- Carries the antennas at a drone's tail: two upright ones with 2.8 mm sleeves, whose leads are already attached, and a T-shaped one with 1.4 mm arms lying crosswise.
- Datum: the plate's top; x from the centre line, y forward from the drone's centre.
- Four M2 threads under the plate, at (±5.5, −62.2) and (±6.6, −70.3). Their screws come from above through 2.2 holes in the plate. They also hold posts and a circuit board, so they must not work loose.
- A battery plug stands ahead, with its rear face at y −59.2.
- The upright antennas should point apart, for reception.
- In a crash the antennas strike the ground or a branch and must bend away without breaking.
- Need: 5,000 a year.

Antennas that must give way in a crash want a soft holder, so it is moulded in TPU. Soft plastic would let a plain screw work loose, so each screw has a shoulder, 3 mm across and 2.5 mm long, that seats on the plate. I make the base 2.7 mm thick, so the heads squeeze it by 0.2 mm and no more.

Two tubes, 5.2 mm outside, lean outward and back about 27° from upright, which sets the antennas about 32° apart. Their sockets are 2.8 mm wide below a small lead-in and 8 mm deep, and taper slightly to grip the sleeve. Each is formed by a slanting core pin. A slit down each tube, 0.8 mm wide at the plate and narrowing to 0.6 mm at the mouth, lets the attached lead be pressed in from the side, and is still wide enough for a blade of the mould.

Behind them two hooks with 1.4 mm eyes hold the T antenna's arms, which snap in through 0.8 mm slits. The front edge stops at y −60.2, 1 mm behind the battery plug.

The part in CadQuery (millimetres):

```python
"""Antenna holder."""

import math
import cadquery as cq

SIDES = (1, -1)
LEAD_IN = 0.3
HEAD_ROOM = 4.3
SHOULDER_D, SHOULDER_L = 3, 2.5  # the four screws in the soft antenna holder seat on the plate by a shoulder
POST = (5.5, -62.2)
HOUSING_SCREW = (6.6, -70.3)
HOLDER_T = SHOULDER_L + 0.2  # the screws' heads squeeze it to their shoulders' length
HOLDER_HALF = [(8, -60.2, 1), (10.5, -63.6, 1.5), (10.3, -68, 3), (8.5, -73, 1), (4.9, -73, 0.8), (3, -70.9, 0.8)]
HUMP, HUMP_W = [(-60.5, 1), (-60.5, HOLDER_T), (-65.8, 4.3, 2), (-69.9, 3.2, 0.6), (-69.9, 1)], 16  # y and z
HUMP_RIB = [(-61, 1), (-61, 3.2), (-65.8, 4.6, 2), (-69.6, 3.6, 0.6), (-69.6, 1)]  # y and z
HUMP_RIBS, HUMP_RIB_PITCH, HUMP_RIB_W = 5, 1.25, 0.65
TUBE_FOOT, TUBE_TOP, TUBE_D, TUBE_BORE = (8.1, -64.2, 0), (10.9, -67.8, 9.1), 5.2, 2.8
TUBE_SLIT = 0.8  # wide enough for a blade of the mould
BORE_DEEP = 8
TUBE_BLEND, TUBE_BLEND_Y = [(3, 1), (3, 4), (7, 4, 2.4), (9, 8.4), (9.6, 8.4), (9.6, 1)], (-64.6, -67.4)  # x and z; from y, to y
FAIRING = [(7.6, -60.4, 0), (10.2, -63.6, 0), (6.9, -63.6, 0), (7.7, -60.6, 4.2), (11.2, -65.2, 8.4), (9.2, -65, 8.6)]
FAIRING_FACES = [(0, 1, 2), (0, 3, 1), (1, 4, 2), (2, 3, 0), (1, 3, 4), (2, 4, 5), (3, 2, 5), (4, 3, 5)]
WING_PLAN = [(9, -65.4), (11.5, -68.6), (8.3, -74), (8.3, -77.5), (6.6, -77.5), (6.6, -73)]
WING = [(-66, 0), (-66, 6), (-69.2, 7.8), (-72.6, 5.7), (-76.8, 5.4, 2), (-76.8, 1.8, 2), (-73, 0)]  # y and z
HOOK_AT, HOOK_D, HOOK_SLIT = (-74.6, 3.1), 1.4, 0.8

TUBE_AXIS = (cq.Vector(*TUBE_TOP) - cq.Vector(*TUBE_FOOT)).normalized()
TUBE_PLANE = cq.Plane(TUBE_TOP, cq.Vector(0, 0, -1).cross(TUBE_AXIS).cross(-TUBE_AXIS), -TUBE_AXIS)  # x runs down the mouth
TUBE_L = (cq.Vector(*TUBE_TOP) - cq.Vector(*TUBE_FOOT)).Length


def outline(sketch, corners):
    """A closed wire on a workplane with these corners, each rounded by its radius."""
    points = [cq.Vector(c[0], c[1]) for c in corners]
    bends = []
    for k, (p, corner) in enumerate(zip(points, corners)):
        r = corner[2] if len(corner) > 2 else 0
        if not r:
            bends.append((p, None, p))
            continue
        back = (points[k - 1] - p).normalized()
        on = (points[(k + 1) % len(points)] - p).normalized()
        half = back.getAngle(on) / 2
        reach = r / math.tan(half)
        middle = p + (back + on).normalized() * (r / math.sin(half) - r)
        bends.append((p + back * reach, middle, p + on * reach))
    start = bends[0][2]
    sketch = sketch.moveTo(start.x, start.y)
    for a, middle, b in bends[1:]:
        sketch = sketch.lineTo(a.x, a.y)
        if middle is not None:
            sketch = sketch.threePointArc(middle, b)
    a, middle, b = bends[0]
    if middle is not None:
        sketch = sketch.lineTo(a.x, a.y).threePointArc(middle, b)
    return sketch.close()


def whole(half):
    """A right half and its mirror image as one outline."""
    return half + [(-c[0], *c[1:]) for c in half[::-1]]


def pair(*spots):
    """Places on the right side and their mirror images."""
    return [(side * x, y) for x, y in spots for side in SIDES]


def spread(count, pitch):
    return [(k - (count - 1) / 2) * pitch for k in range(count)]


def across_x(corners, x0, x1):
    """A side profile (y, z), drawn from x0 to x1."""
    return outline(cq.Workplane("YZ", origin=(x0, 0, 0)), corners).extrude(x1 - x0)


def across_y(corners, y0, y1):
    """A front profile (x, z), drawn from y0 to y1."""
    return outline(cq.Workplane("XZ", origin=(0, y0, 0)), corners).extrude(y0 - y1)


def lead_slit():
    """The slit down the right tube's overhanging side, which the antenna's lead is pressed through."""
    outward = cq.Plane(TUBE_FOOT, (TUBE_AXIS.x, TUBE_AXIS.y, 0), (0, 0, 1))
    blade = cq.Workplane(outward).moveTo(TUBE_L / 2, 0).rect(TUBE_L, TUBE_SLIT).extrude(TUBE_L + 1, taper=0.6)
    overhang = cq.Workplane(cq.Plane(TUBE_FOOT, TUBE_AXIS, TUBE_PLANE.xDir)).rect(4 * TUBE_L, 4 * TUBE_L).extrude(4 * TUBE_L)
    return blade.intersect(overhang)


def tube_bore():
    """The right antenna socket with its lead-in; it is formed by a slanting core pin."""
    r = TUBE_BORE / 2
    tip = r - BORE_DEEP * math.tan(math.radians(0.6))
    pin = [(0, -0.1), (r + LEAD_IN, -0.1), (r + LEAD_IN, 0), (r, LEAD_IN), (tip, BORE_DEEP, 0.4), (0, BORE_DEEP)]
    lengthwise = cq.Plane(TUBE_TOP, TUBE_PLANE.xDir, TUBE_PLANE.xDir.cross(TUBE_PLANE.zDir))
    return outline(cq.Workplane(lengthwise), pin).revolve(360, (0, 0, 0), (0, 1, 0))


def fairing():
    faces = [
        cq.Face.makeFromWires(cq.Wire.makePolygon([cq.Vector(*FAIRING[k]) for k in corners], close=True))
        for corners in FAIRING_FACES
    ]
    return cq.Workplane(obj=cq.Solid.makeSolid(cq.Shell.makeShell(faces)))


def make_antenna_holder():
    tube = (
        cq.Workplane(TUBE_PLANE)
        .circle(TUBE_D / 2)
        .extrude(TUBE_L + TUBE_BORE)
        .faces(">Z")
        .edges()
        .fillet(LEAD_IN)
    )
    rib = (
        across_x(HUMP_RIB, -HUMP_RIB_W / 2, HUMP_RIB_W / 2)
        .edges("not(|X or <Z)")
        .fillet(HUMP_RIB_W / 2 - 0.05)
    )

    hook = (
        cq.Workplane("YZ", origin=(0, *HOOK_AT))
        .circle(HOOK_D / 2)
        .extrude(HUMP_W)
        .moveTo(0, TUBE_L / 2)
        .rect(HOOK_SLIT, TUBE_L)
        .extrude(HUMP_W)
    )
    horn = (
        across_x(WING, 0, HUMP_W)
        .intersect(cq.Workplane(origin=(0, 0, -1)).polyline(WING_PLAN).close().extrude(TUBE_L + 1))
        .cut(hook)
        .union(tube)
        .union(across_y(TUBE_BLEND, *TUBE_BLEND_Y))
        .union(fairing())
        .cut(cq.Workplane(origin=(9, -68, -5)).box(20, 30, 10))
    )

    holder = outline(cq.Workplane("XY"), whole(HOLDER_HALF)).extrude(HOLDER_T)
    holder = holder.union(across_x(HUMP, -HUMP_W / 2, HUMP_W / 2))
    for x in spread(HUMP_RIBS, HUMP_RIB_PITCH):
        holder = holder.union(rib.translate((x, 0, 0)))
    holder = holder.union(horn).union(horn.mirror("YZ"))
    for tool in (lead_slit(), tube_bore()):
        holder = holder.cut(tool).cut(tool.mirror("YZ"))
    return (
        holder.copyWorkplane(cq.Workplane("XY", origin=(0, 0, TUBE_L)))
        .pushPoints(pair(POST, HOUSING_SCREW))
        .cboreHole(SHOULDER_D, HEAD_ROOM - 0.2, TUBE_L - HOLDER_T)
    )


result = make_antenna_holder()
```
